This piece sets how deep a bevel gear sits in mesh. The gear hangs from a neck that screws into an aluminium housing, and your piece lies between the two.

The housing has a round seat, 29.8 mm across and 0.7 deep, around an M27 × 1 thread. The neck's thread passes through your piece, and the neck's 30 mm flange, which has two spanner flats 28 mm apart, comes down on top, tightened to 20 N m. The flange must not touch the housing.

Each neck is measured after assembly. The thickness then called for can be anything from 0.8 to 1.45 mm, and must be right within 0.01. One per unit, 1,200 units a year.

A flat ring does the job, provided its thickness can be set for each unit. I laser-cut it from 1.5 mm hard spring steel strip, thicker than the largest size called for, so one stock covers the whole range. The fitter then grinds it to the measured figure; 1 mm is the nominal.

The bore is 27.2 mm, which clears the M27 thread by 0.1 a side. The outside is 29.6 mm, so the 29.8 seat centres it with the same clearance. That leaves a band 1.2 mm wide. The flange covers nearly all of it, but only 0.4 mm at the middle of each flat. Even ground to 0.8, it stands 0.1 above the 0.7 deep seat, so the flange always lands on the shim.

The model, in CadQuery:

```python
"""Neck shim. Under the neck's flange: sets the driving gear's mesh, from the flange-to-gear length of the finished neck."""

import cadquery as cq

NECK_M = 27
SHIM_SEAT_D = 29.8
SHIM_T = 1  # each shim is ground to the measured size, from 0.8 to 1.45, within 0.01
NECK_SHIM = (NECK_M + 0.2, SHIM_SEAT_D - 0.2)


def make_ring(bore, outside, width):
    return cq.Workplane("XY").circle(outside / 2).circle(bore / 2).extrude(width)


result = make_ring(*NECK_SHIM, SHIM_T)
```
